The last wheel of a servo turns the output shaft and also houses the shaft's lower bearing. Heights are from the bearing's underside.

1. Driving pinion: 9 teeth, module 0.4, 20°, shifted out by 0.45 module, hardened, from -0.25 to 4.6, at 9.8 mm centres; ratio 40:9.
2. Torque 0.92 N m at stall.
3. Bearing 6 x 10 x 3, from 0 to 3, 166 N. Its inner ring stands still and its outer ring turns with this part.
4. The shaft ends in a hexagon 5.5 mm across flats, from 5.0 up to a shoulder at 7.2.
5. A sensor coupler, 5.8 mm across, turns with the shaft between 3.2 and 4.8.
6. The nearest housing wall is 8.4 mm from the axis. From 4.6 to 6.8 another wheel comes within 4.83.
7. Yearly quantity 50,000.

Putting the bearing inside the wheel saves its height, and at 40 teeth there is room: the root circle is 14.64 mm, so a 10.01 mm seat leaves a rim of 2.3. The seat is ground after hardening, a slip fit on the outer ring. A shallow relief above it keeps the wheel off the inner ring, which stands still.

The pinion's load of 115 N on a 4 mm face means about 1,480 MPa on the flanks, so the steel is 16MnCr5, case-hardened. The tips are 16.44 across and clear the wall by 0.18.

Above the teeth a hub of 8.8 mm passes the neighbouring wheel by 0.4. It has a 6.4 bore round the coupler and, from 5.0 to 7.2, a broached hexagon that is 0.03 tight on the shaft. The wall at the hexagon's corners is 1.2.

CAD program (CadQuery, mm):

```python
"""Output wheel."""

import cadquery as cq
from math import acos, cos, pi, radians, sin, tan

BASE_H, BAND_H = 3.0, 9.0
BAND_TOP = BASE_H + BAND_H
LEAD_IN = 0.3
SLIP = 0.01
PRESS = 0.03
RELIEF_D, RELIEF_H = 8.6, 0.25  # over each bearing's inner ring
DECK_T = 1.4
DECK_TOP = BAND_TOP + DECK_T
STAGES = {1: (0.3, 9, 34), 2: (0.3, 9, 32), 3: (0.3, 9, 32), 4: (0.4, 9, 40)}
PRESSURE_ANGLE = 20.0
SHIFT = 0.45
BACKLASH = {1: 0.06, 2: 0.06, 3: 0.04, 4: 0.03}  # the wheels take it; with the journals it leaves 1.3 degrees of play at the horn
WHEEL_T = {1: 1.0, 2: 1.4, 3: 2.2, 4: 4.0}
WHEEL_Z = {4: DECK_TOP + 0.5}  # undersides
LOWER_BEARING = (6.0, 10.0, 3.0)  # MR106ZZ: bore, outside, width; 218 N static, against 166 at stall on a 10 mm horn
UPPER_BEARING_Z, OUTPUT_FLOAT, SHAFT_Z, SHAFT_HEX = 23.2, 0.2, 18.9, 5.5
SHAFT_COLLAR_T = 0.6
STOP_T = 1.3
HUB_D, COUPLER_ROOM = 8.8, 6.4
HUB_TOP = UPPER_BEARING_Z - OUTPUT_FLOAT - SHAFT_COLLAR_T - STOP_T


def polar(r, angle):
    return (r * cos(angle), r * sin(angle))


def wheel_form(stage):
    return (STAGES[stage][0], STAGES[stage][2], -SHIFT, BACKLASH[stage], PRESSURE_ANGLE, 0.0)


def tip_d(form):
    return form[0] * (form[1] + 2 + 2 * form[2] - 2 * form[5])


def root_d(form):
    return form[0] * (form[1] - 2.5 + 2 * form[2])


def half_tooth(form, r):
    """Half the angle that an involute tooth takes at radius r."""
    module, teeth, shift, backlash, angle, _ = form
    a = radians(angle)
    roll = acos(min(1.0, module * teeth * cos(a) / 2 / r))
    return (pi / 2 + 2 * shift * tan(a) - backlash / module) / teeth + (tan(a) - a) - (tan(roll) - roll)


def gear_outline(form, z):
    """Involute teeth at height z, the first on +X."""
    module, teeth, _, _, angle, _ = form
    root, tip = root_d(form) / 2, tip_d(form) / 2
    foot = max(root, module * teeth * cos(radians(angle)) / 2)
    middle = 0.6 * foot + 0.4 * tip
    pitch, gap = 2 * pi / teeth, half_tooth(form, foot)
    outline = cq.Workplane("XY", origin=(0, 0, z)).moveTo(*polar(root, -gap))
    for k in range(teeth):
        at = pitch * k
        if foot > root:
            outline = outline.lineTo(*polar(foot, at - gap))
        outline = (
            outline
            .threePointArc(polar(middle, at - half_tooth(form, middle)), polar(tip, at - half_tooth(form, tip)))
            .threePointArc(polar(tip, at), polar(tip, at + half_tooth(form, tip)))
            .threePointArc(polar(middle, at + half_tooth(form, middle)), polar(foot, at + gap))
        )
        if foot > root:
            outline = outline.lineTo(*polar(root, at + gap))
        outline = outline.threePointArc(polar(root, at + pitch / 2), polar(root, at + pitch - gap))
    return outline.close()


def output_wheel_recess():
    """From below: lead-in, seat for the lower bearing, relief over its inner ring, and room for the coupler."""
    seat, width, floor = (LOWER_BEARING[1] + SLIP) / 2, LOWER_BEARING[2], SHAFT_Z - WHEEL_Z[4]
    return [(seat + LEAD_IN, 0), (seat, LEAD_IN), (seat, width), (RELIEF_D / 2, width), (RELIEF_D / 2, width + RELIEF_H),
            (COUPLER_ROOM / 2, width + RELIEF_H), (COUPLER_ROOM / 2, floor)]


top, recess = HUB_TOP - WHEEL_Z[4], output_wheel_recess()
hub = cq.Workplane("XY", origin=(0, 0, WHEEL_T[4])).circle(HUB_D / 2).extrude(top - WHEEL_T[4])
room = (
    cq.Workplane("XZ")
    .polyline([(0, 0), *recess, (0, recess[-1][1])])
    .close()
    .revolve(360, (0, 0, 0), (0, 1, 0))
)
socket = cq.Workplane("XY").polygon(6, (SHAFT_HEX - PRESS) / cos(pi / 6)).extrude(top)

result = gear_outline(wheel_form(4), 0).extrude(WHEEL_T[4]).union(hub).cut(room).cut(socket)
```
